- The rear side of a floor scrubber's suction channel; the rear drying blade is clamped to it.
- Hangs from a flat beam whose underside is 69 mm above the blade's edge.
- The blade lies on the wall's rear face, which must follow a radius of 570 mm over a chord of 660 mm.
- Blade 3 mm thick, clamp band 1.5 mm thick; the band reaches 38 mm below the beam. Six M4 × 8 thumb screws, 18 mm below the beam, at 57, 171 and 285 mm either side of the middle.
- Blades are changed by hand, often. Screws mustn't reach the foam that lies against the front face.
- The blade needs at least 30 mm of free height to bend.
- Drag on the blade up to 155 N.
- Dirty water, grit, detergent; 300 a year.

Drag hardly loads this piece: 155 N × 69 mm over 700 mm of wall gives about 6 MPa in 4 mm sheet. The thread sets the thickness. After blade and band, 3.5 mm of an M4 × 8 screw is left. A 4 mm wall takes all of it, five turns, and the tip stays short of the foam. So the screws go straight into the wall, with no loose nuts to lose at a blade change.

Stainless 304 stands the dirty water and keeps the threads from rusting. The strip is laser-cut flat, rolled to the radius and tapped, then welded under the beam and coated, with the threads plugged so that the screws still turn by hand. It is 34 mm high, which leaves 35 mm of blade below it, and 31 mm below the clamp band.

The model, in CadQuery:

```python
"""Rear wall. z points up, and the beam's underside is at z = 96; the z axis is that of the arc, and the rear is toward +x."""

import math
import cadquery as cq


def sin(degrees):
    return math.sin(math.radians(degrees))


def cos(degrees):
    return math.cos(math.radians(degrees))


def holes(body, d, places, deep=40):
    """Through holes along the z of each place."""
    for place in places:
        body = body.cut(cq.Workplane(place).circle(d / 2).extrude(deep / 2, both=True))
    return body


def curved_strip(radius, thick, z0, z1, half_angle, bolts, bolt_z, bolt_d):
    """A rolled strip about z, centred on +x; radius is that of its inner face, and bolts are the angles of its holes."""
    outer = radius + thick
    c, s = cos(half_angle), sin(half_angle)
    piece = (
        cq.Workplane("XY", origin=(0, 0, z0))
        .moveTo(radius * c, -radius * s)
        .lineTo(outer * c, -outer * s)
        .threePointArc((outer, 0), (outer * c, outer * s))
        .lineTo(radius * c, radius * s)
        .threePointArc((radius, 0), (radius * c, -radius * s))
        .close()
        .extrude(z1 - z0)
    )
    return holes(piece, bolt_d, [radial(radius, a, bolt_z) for a in bolts], 4 * thick + 4)


def radial(radius, angle, z):
    return cq.Plane(
        origin=(radius * cos(angle), radius * sin(angle), z),
        xDir=(0, 0, 1),
        normal=(cos(angle), sin(angle), 0),
    )


CARRIER_Z = 98
THRUST_T = 2
BEAM_Z = CARRIER_Z - THRUST_T
BEAM_HALF = 330
WALL_Z = 62
BLADE_WALL = 4
REAR_ARC = (478, 570)
BLADE_BOLTS, BLADE_BOLT_Z = (-285, -171, -57, 57, 171, 285), 78


def arc_angle(arc, x):
    return math.degrees(math.asin(x / arc[1]))


arc = REAR_ARC
out = -BLADE_WALL
thick = BLADE_WALL
z = WALL_Z
half = BEAM_HALF
bolt_d = 4

result = curved_strip(
    arc[1] + out,
    thick,
    z,
    BEAM_Z,
    arc_angle(arc, half),
    [arc_angle(arc, x) for x in BLADE_BOLTS],
    BLADE_BOLT_Z,
    bolt_d,
)
```
